A 15 t transfer cart stands on two box girders. This part closes the underside of one of them. Positions are from the girder's centreline and the lower edge of its webs.
- Two webs, each 25 mm thick and 140 mm high, with outer faces 250 mm apart. A 15 mm deck plate lies on top of them.
- At each end the 10 mm leg of an edge angle lies just below the webs. The toes of the two legs are 5,300 mm apart.
- Bending: 56 kN·m per girder.
- Two spring rods, 45 mm in diameter, press up on the underside with 24 kN each, 105 mm to one side of the centreline.
- Brackets and lugs are welded to the underside.
- Room: 300 mm wide, 30 mm down from the webs.
- Dust and some rain.
- 80 a year.

The flange and the deck work as a couple. Their middles lie 12.5 + 140 + 7.5 = 160 mm apart, so 56 kN·m puts 350 kN into the flange. A section of 280 x 25 mm carries that at 50 N/mm², which S235 takes easily and which leaves room for welded brackets.

The width comes from the welds and the springs. It stands 15 mm proud of each web, enough of a ledge for a long fillet weld, and it covers the spring rods, whose far edge lies 127.5 mm out. Most of each rod then presses under a web, so the flange hardly bends across.

At 5,300 mm it fills the space between the toes of the edge angles. A plain rectangle this long is best sawn from flat bar: one cut at each end, with no joint in the tension flange. It has no holes, as everything on it is welded.

The model, in build123d:

```python
"""Girder flange. x runs across the girder from its centreline, y along it; z = 0 is the underside, and the webs stand on the top face at z = 25."""

from build123d import *

DECK_L = 5500
LIP = 25
BODY_Y = DECK_L / 2 - LIP
EDGE_W = 75
GIRDER_T = 25
FLANGE_W = 280
length = FLANGE_W
width = 2 * (BODY_Y - EDGE_W)
thickness = GIRDER_T
holes = ()
corner = 0

with BuildPart() as piece:
    with BuildSketch() as blank:
        Rectangle(length, width)
        if corner:
            fillet(blank.vertices(), corner)
        for x, y, d in holes:
            with Locations((x, y)):
                Circle(d / 2, mode=Mode.SUBTRACT)
    extrude(amount=thickness)

result = piece.part
```
